This piece closes the top of an oil-filled 33 kV insulator outdoors, lets trapped air be bled, and must lift off its 12 mm copper stem once the nuts above are removed. Heights count from the porcelain's top face, which is 54 mm across with a 30 x 10 mm slot: a gasket of 57 x 30 mm lies there, squeezed from 5 to 4 mm; a porcelain ring, 52 mm across, is drawn down to a seat at 26 mm; under it a rubber seal of 22 x 12 mm, squeezed from 5 to 4 mm, grips the stem, and below that a square spring of 0.5 mm wire, about 15.3 mm across its corners, carries the stem's voltage to the piece. The bleed takes an M5 x 8 screw, the oil may reach 35 kPa, a line may pull 500 N sideways, neighbouring stems stand 490 mm apart with 320 mm of air required, and 600 a year are needed.

Two seals, a bleed and a voltage contact meet in one round piece, so I turn it from brass bar, which cuts cleanly and conducts, and nickel-plate it for the weather.

- **Below:** a skirt of 57 mm bore encloses the gasket and reaches 4 mm down past the porcelain's top, so rain drips off outside the joint.
- **Inside:** a dome, 30 mm wide and 10 mm high, gathers the air. The M5 hole enters it from the side, because the ring covers the top; a 10 mm spot face seats the screw.
- **Above:** a recess, 25 mm wide and 4 mm deep, sets the seal's squeeze, as the ring stops on the rim. A step in its floor, 15.5 mm wide and 0.6 mm deep, holds the spring.
- **Stem hole:** 12.5 mm lets the cap lift off. Its 7.4 mm land takes the line's pull at 500 / (12 × 7.4) = 5.6 MPa.

At 64 mm across, neighbouring caps keep 426 mm of air.

The model, in OpenSCAD:

```openscad
// HV cap. Air gathers in its dome and is bled by the screw; a spring under the seal keeps it at the stem's voltage.
// z = 0 is the skirt's lower edge, 4 mm below the porcelain's top face; top, cap_z and bead_z are heights above the transformer's cover.

$fn = 96;
eps = 0.01;

GASKET_GAP = 4;

// HV
stem = 12;
bore = 30;
neck = 54;
top = 464;
cap_d = 64;
cap_z = 460;
cap_side = 14;
bead_z = 490;

STEM_PLAY = 0.5;
SEAL_RECESS_W = 6.5;
CAP_SPRING_D = 0.5;
CAP_SPRING_GRIP = 0.3;
CAP_STEP_H = 0.6;
VENT_SCREW_D = 5;
VENT_RISE = 6;
VENT_SPOT_DEPTH = 5;
VENT_SPOT_D = 10;
CAP_DOME_H = 10;

cap_roof = top + GASKET_GAP - cap_z;

// The spring is a square round the stem; the step clears its rounded corners.
cap_spring_half = (stem - CAP_SPRING_GRIP + CAP_SPRING_D) / 2;
cap_spring_radius = stem / 4;
cap_step_d = round(10 * (2 * (norm([cap_spring_half, cap_spring_half]) - (sqrt(2) - 1) * cap_spring_radius)
                         + CAP_SPRING_D + 0.2)) / 10;

// The skirt, the roof for the cap gasket, the dome, and the recess for the stem's seal, with a step in its floor for the contact spring.
module turned_cap() {
    r = cap_d / 2;
    hole = (stem + STEM_PLAY) / 2;
    skirt = neck / 2 + 1.5;
    dome = bore / 2;
    recess = stem / 2 + SEAL_RECESS_W;
    step = cap_step_d / 2;
    height = bead_z - cap_z;
    seat = height - GASKET_GAP;

    // rounded shoulder between the side and the cone
    shoulder_r = 6;
    slope = atan2(10, height - cap_side);
    steps = 16;
    shoulder = [for (i = [0:steps]) let (a = slope * i / steps)
        [r - shoulder_r + shoulder_r * cos(a),
         cap_side - shoulder_r * tan(slope / 2) + shoulder_r * sin(a)]];

    rotate_extrude()
        polygon(concat(
            [[skirt, 0], [r, 0]],
            shoulder,
            [[r - 10, height], [recess, height], [recess, seat], [step, seat], [step, seat - CAP_STEP_H],
             [hole, seat - CAP_STEP_H], [hole, cap_roof + CAP_DOME_H], [dome, cap_roof + CAP_DOME_H],
             [dome, cap_roof], [skirt, cap_roof]]));
}

// The screw's hole into the dome and the flat spot for its head.
module vent() {
    translate([0, VENT_SPOT_DEPTH - cap_d / 2, cap_roof + VENT_RISE])
        rotate([90, 0, 0]) {
            cylinder(d = VENT_SPOT_D, h = 2 * VENT_SPOT_DEPTH);
            translate([0, 0, -cap_d / 2])
                cylinder(d = VENT_SCREW_D, h = cap_d / 2 + eps);
        }
}

difference() {
    turned_cap();
    vent();
}
```
